This stand carries the swinging arm of one drive wheel on a delivery robot. Datum: wheel axle at y 0, floor at z 0, front toward −y, the stand's middle at x 0.

- Below: a 4 mm plate, top at z 42, with 5.05 mm holes at x ±17 and 6.6 mm holes at x ±7, all at y −135.
- Above: a deck, underside at z 195, with 6.6 mm holes at x ±13, y −122.
- The arm turns at y −118, z 56 on a 16 × 50 mm shoulder screw in two bushes, 20 mm outside, with 2 mm flanges. Leave about 0.5 mm of end float.
- At y −118, z 160 an M8 screw on the inner face holds the damper, which pushes with 175 N.
- The 200 mm tyre is 50 mm wide, starts at x 0.5 and presses down with 200 N. Its centre can rise to y −6, z 114.

The wheel's toe depends on this piece. One design must fit left and right. We need 4,000 a year.

The stand must hold a pivot square to the robot and leave room for a tyre that overlaps it. I mill it from 6061 bar, which gives true faces and reamed seats in one solid piece.

- Width: 50 mm of shoulder, less two 2 mm flanges and 0.5 mm of float, leaves 45.5 mm. Both sides are faced to it.
- Depth is 40 mm, from y −142 to −102. The risen tyre would cut into the back, so a hollow of 105 mm radius round its risen centre leaves 5 mm of air. At the deepest point 31 mm of metal remains.
- Two 5 mm dowels sit 34 mm apart. The plate holes' 0.05 mm of play over that distance turns the wheel by 0.08 degree.
- The foot threads lie forward of the pivot, which leaves 4 mm of metal between them and the bush seats.
- The M8 hole is drilled through and tapped 20 mm deep from each face, so the same piece serves both sides.

CAD program (build123d, mm):

```python
"""Pivot stand. It stands between the bottom plate and the lidar deck, and carries a rocker's bushes, buffer and damper; its back is hollowed for the tyre. One piece serves both sides."""

import math
from build123d import *

PAN_Z = 38
CHASSIS_T = 4
DECK_Z = 195
PAN_TOP = PAN_Z + CHASSIS_T
TAP_DEPTH = 20
PIVOT = (-118, 56)
PIVOT_L = 50
BUSH_D = 20
BUSH_FLANGE = (24, 2)
END_FLOAT = 0.5             # 0.3 to 0.95 with the shoulder at +0.25/0, the flanges at 0.07 and the stand faced to 0.05 each way
PIVOT_STAND, STAND_BAR = (PIVOT_L - 2 * BUSH_FLANGE[1] - END_FLOAT, 40), 50
STAND_Y, FOOT_Y, FOOT_SCREW_X, TOP_SCREW_X, TYRE_ROOM = -122, -135, 7, 13, (-6, 114, 105)      # the room's centre and radius
DOWEL, DOWEL_X, DOWEL_HOLES = (5, 12), 17, (4.98, 5.05)     # in the stand and in the plate; they keep a wheel's toe within 0.1 degree
DAMPER_Z = 160
DAMPER_L = 125
PITCH = {3: 0.5, 4: 0.7, 5: 0.8, 6: 1, 8: 1.25, 12: 1.75, 16: 1, 22: 1}


def sin(a):
    return math.sin(math.radians(a))


def tan(a):
    return math.tan(math.radians(a))


def core_size(d):
    """The drill for a thread."""
    return round(d - PITCH[d] + 0.01, 1)


def rounded(points, closed=True):
    """A line through (x, y, radius) corners."""
    spots, runs, edges = [Vector(p[0], p[1]) for p in points], [], []
    for k, p in enumerate(spots):
        if r := points[k][2] if len(points[k]) > 2 else 0:
            a, b = (spots[k - 1] - p).normalized(), (spots[(k + 1) % len(spots)] - p).normalized()
            half = a.get_angle(b) / 2
            runs.append([p + a * (r / tan(half)), p + (a + b).normalized() * (r / sin(half) - r), p + b * (r / tan(half))])
        else:
            runs.append([p])
    for k, run in enumerate(runs):
        following = runs[(k + 1) % len(runs)][0]
        if len(run) == 3:
            edges.append(Edge.make_three_point_arc(*run))
        if (closed or k < len(runs) - 1) and (run[-1] - following).length > 1e-6:
            edges.append(Edge.make_line(run[-1], following))
    return Wire(edges)


def peg(at, way, d, length, draft=0):
    """A round boss or hole that starts at a point and narrows by the draft."""
    plane = Plane(at, z_dir=way)
    return Solid.make_cone(d / 2, d / 2 - length * tan(draft), length, plane) if draft else Solid.make_cylinder(d / 2, length, plane)


def through(plane, *patterns, depth=20):
    """Holes square to a plane: (diameter, places) for each size."""
    return [peg(plane.from_local_coords((x, y, -depth / 2)), plane.z_dir, d, depth) for d, places in patterns for x, y in places]


UP, DOWN, STANDING = (0, 0, 1), (0, 0, -1), (Align.CENTER, Align.CENTER, Align.MIN)
SIDE = Plane.YZ                                                 # y and z, looking along x


def tapped_hole(at, way, d=6, depth=TAP_DEPTH):
    """A blind thread with its drill's run-on and point."""
    core, deep = core_size(d), depth + 4 * PITCH[d]
    section = [(0, 0), (d / 2, 0), (d / 2, depth), (core / 2, depth), (core / 2, deep), (0, deep + core / 2 / tan(59))]
    return Plane(at, z_dir=way) * Solid.revolve(Plane.XZ * Face(rounded(section)), 360, Axis.Z)


BAY_H = DECK_Z - PAN_TOP
DAMPER_ENDS = [(PIVOT[0], DAMPER_Z), (PIVOT[0] + DAMPER_L, DAMPER_Z)]       # on the stand and on the rocker
STAND_THREAD_L = 20

half = PIVOT_STAND[0] / 2
with BuildPart() as stand:
    with Locations((0, STAND_Y, PAN_TOP)):
        Box(*PIVOT_STAND, BAY_H, align=STANDING)
    add(through(SIDE, (BUSH_D, [PIVOT]), (core_size(8), DAMPER_ENDS[:1]), depth=2 * half), mode=Mode.SUBTRACT)      # H7 seats for the bushes
    chamfer(stand.edges().filter_by(GeomType.CIRCLE).group_by(SortBy.RADIUS)[-1], 0.5)
    add(through(SIDE, (2 * TYRE_ROOM[2], [TYRE_ROOM[:2]]), depth=STAND_BAR), mode=Mode.SUBTRACT)
    for s in (1, -1):
        add([peg((s * half, *DAMPER_ENDS[0]), (-s, 0, 0), 8, STAND_THREAD_L), peg((s * DOWEL_X, FOOT_Y, PAN_TOP), UP, DOWEL_HOLES[0], DOWEL[1] - CHASSIS_T + 2),
             tapped_hole((s * FOOT_SCREW_X, FOOT_Y, PAN_TOP), UP), tapped_hole((s * TOP_SCREW_X, STAND_Y, DECK_Z), DOWN)], mode=Mode.SUBTRACT)

result = stand.part
```
